Each forearm of a tray-carrying robot hangs on its elbow shaft by two side members. Design that member; one drawing should serve all four places, so 120 a year.

Dimensions start at the elbow's axis. The shaft there is 12 mm in diameter. The wrist block lies 38 to 57 mm ahead and is 70 mm high, and its flat side is free for you to fix to. That side's front edge curves back from 57 mm ahead at mid-height to 47 mm at top and bottom. A 6 mm lock screw, fixed to the upper arm, passes through 27 mm ahead. It clamps your part between two steel faces, at any angle within 20 degrees either way. Movement must end there. The face toward the arm's plate is 18 mm round; the one on the block's side is 30 mm high and runs from 35 mm ahead of the axis to 14 mm behind it.

The upper arm's cross bars come within 32 mm behind the axis. The part runs in an 8 mm space between the block and the arm's plate, from which two screw heads stand 3.3 mm proud, 24 mm from the axis. It shouldn't rub on either. Each one carries about 20 N m about the elbow when someone leans on the middle of the tray's front edge. Indoors, visible to guests.

Everything here lies in one plane, so a flat plate, symmetrical top to bottom, serves both sides of both arms. It is laser-cut from 4 mm 5052 aluminium, which leaves 4 mm to the arm's plate and 0.7 mm to the screw heads on it, and painted because guests see it. The paint is masked on both sides out to 37 mm from the axis, since the lock's faces reach 36 mm and must grip bare metal.

The shaft's hole is cut small and reamed to 12 mm, since any slack there would show at the tray.

An arc slot, 6.6 mm wide at 27 mm radius, lets the lock screw pass. It is long enough for 20 degrees each way, and its ends are the stops.

Behind the axis the plate has a 26 mm radius, 6 mm clear of the cross bars. In front it widens to 74 mm and covers the block's side. Two M4 screws, 46 mm apart, pass the 20 N m on as about 435 N each.

CAD program (build123d, mm):

```python
"""Wrist cheek. Origin on the elbow's axis; ahead is -x, up is +y. The ends of the arc slot are the elbow's stops."""

from math import acos, atan2, cos, degrees, hypot, radians, sin, sqrt
from build123d import *

LEFT, RIGHT = 1, -1
SIDES = (LEFT, RIGHT)
CLEAR = {3: 3.4, 4: 4.5, 5: 5.5, 6: 6.6, 8: 9, 10: 11}
ELBOW_RANGE = 20
ELBOW_D = 12
CHEEK_T = 4
CHEEK_R = 26
CHEEK_FRONT = 61
CHEEK_H = 74
LOCK_R = 27
BLOCK_FRONT = 57
BLOCK_REAR = 38
BLOCK_SCREWS = 46


def polar(r, angle, centre=(0, 0)):
    return centre[0] + r * cos(radians(angle)), centre[1] + r * sin(radians(angle))


def punch(points, d):
    """Round holes in the open sketch."""
    with Locations(*points):
        Circle(d / 2, mode=Mode.SUBTRACT)


def touch(point, centre, r, side):
    """Where a line from the point touches the circle."""
    dx, dy = point[0] - centre[0], point[1] - centre[1]
    return polar(r, degrees(atan2(dy, dx) + side * acos(r / hypot(dx, dy))), centre)


BLOCK_MID = -(BLOCK_FRONT + BLOCK_REAR) / 2
CHEEK_HOLES = [(BLOCK_MID, s * BLOCK_SCREWS / 2) for s in SIDES]
LOCK_SWEEP = ELBOW_RANGE - 0.55

tip = (-sqrt(CHEEK_FRONT ** 2 + 8 ** 2 - (CHEEK_H / 2) ** 2), CHEEK_H / 2)
knee = (-BLOCK_REAR + 6, CHEEK_H / 2)
top = [tip, knee, touch(knee, (0, 0), CHEEK_R, -1)]
low = [(x, -y) for x, y in top]
with BuildPart() as part:
    with BuildSketch() as side:
        with BuildLine():
            Polyline(*top)
            Polyline(*low)
            ThreePointArc(top[2], (CHEEK_R, 0), low[2])
            ThreePointArc(top[0], (-CHEEK_FRONT, 0), low[0])
        make_face()
        fillet(side.vertices().filter_by(lambda v: v.X < 0), 8)
        punch([(0, 0)], ELBOW_D)
        punch(CHEEK_HOLES, CLEAR[4])
        with BuildLine(mode=Mode.PRIVATE) as arc:
            CenterArc((0, 0), LOCK_R, 180 - LOCK_SWEEP, 2 * LOCK_SWEEP)
        SlotArc(arc.edges()[0], CLEAR[6], mode=Mode.SUBTRACT)
    extrude(amount=CHEEK_T)

result = part.part
```
